- Two of these hang a thin damping sheet under the beam of a balance, so 20,000 are needed a year.
- Datum: the beam's underside, z = 0. The beam's pivot lies 12 mm above it.
- Top: an M4 threaded hole in the beam, 10.5 mm deep, in a boss about 8 mm across.
- Bottom: the sheet's ear, 1 mm thick, lies at z = -56 and is held by an M3 x 8 screw from below.
- On the way down it passes a slot 10 mm wide in the housing, and must not touch it.
- Strong magnets stand close to the lower end. They must not pull on it.
- The beam's whole righting moment should be about 950 g mm/rad. Every gram below the pivot adds to it and dulls the balance.
- Load: a sheet of some 15 g.

Magnets and weight both rule out steel. In 5052 aluminium a rod weighs about 3 g with its centre of mass some 36 mm below the pivot, which adds about 110 g mm/rad, or 220 for the pair. In steel the pair would add about 640 of the 950 allowed.

The rod is 5 mm thick, which leaves 1 mm of wall round the M3 thread in its lower end and more than 2 mm on each side in the slot. It is 56 mm long below its shoulder. The M3 thread is 10 mm deep and takes the 7 mm of screw that come through the ear.

On top is an M4 stud, 8 mm long. A relief 1.4 mm long under its thread lets the shoulder pull up flat against the beam, so the rod stands square.

The stud is extruded to about 3.5 mm and its thread rolled, which wastes little metal at this number. The relief, 3.1 mm thick, is an undercut that extrusion cannot form, so it is turned before the thread is rolled. There are no flats for a spanner; the rod is gripped in a collet to tighten it.

CAD program (CadQuery, mm):

```python
"""Vane rod."""

import cadquery as cq

M3 = 3
M4 = 4
TAP_DEPTH = 10
ROD_D = 5
ROD_L = 56
ROD_STUD = 8
ROD_RELIEF = (3.1, 1.4)

result = (
    cq.Workplane("XY")
    .circle(ROD_D / 2)
    .extrude(-ROD_L)
    .union(cq.Workplane("XY").circle(ROD_RELIEF[0] / 2).extrude(ROD_RELIEF[1]))
    .union(
        cq.Workplane("XY", origin=(0, 0, ROD_RELIEF[1]))
        .circle(M4 / 2)
        .extrude(ROD_STUD - ROD_RELIEF[1])
    )
    .cut(cq.Workplane("XY", origin=(0, 0, -ROD_L)).circle(M3 / 2).extrude(TAP_DEPTH))
)
```
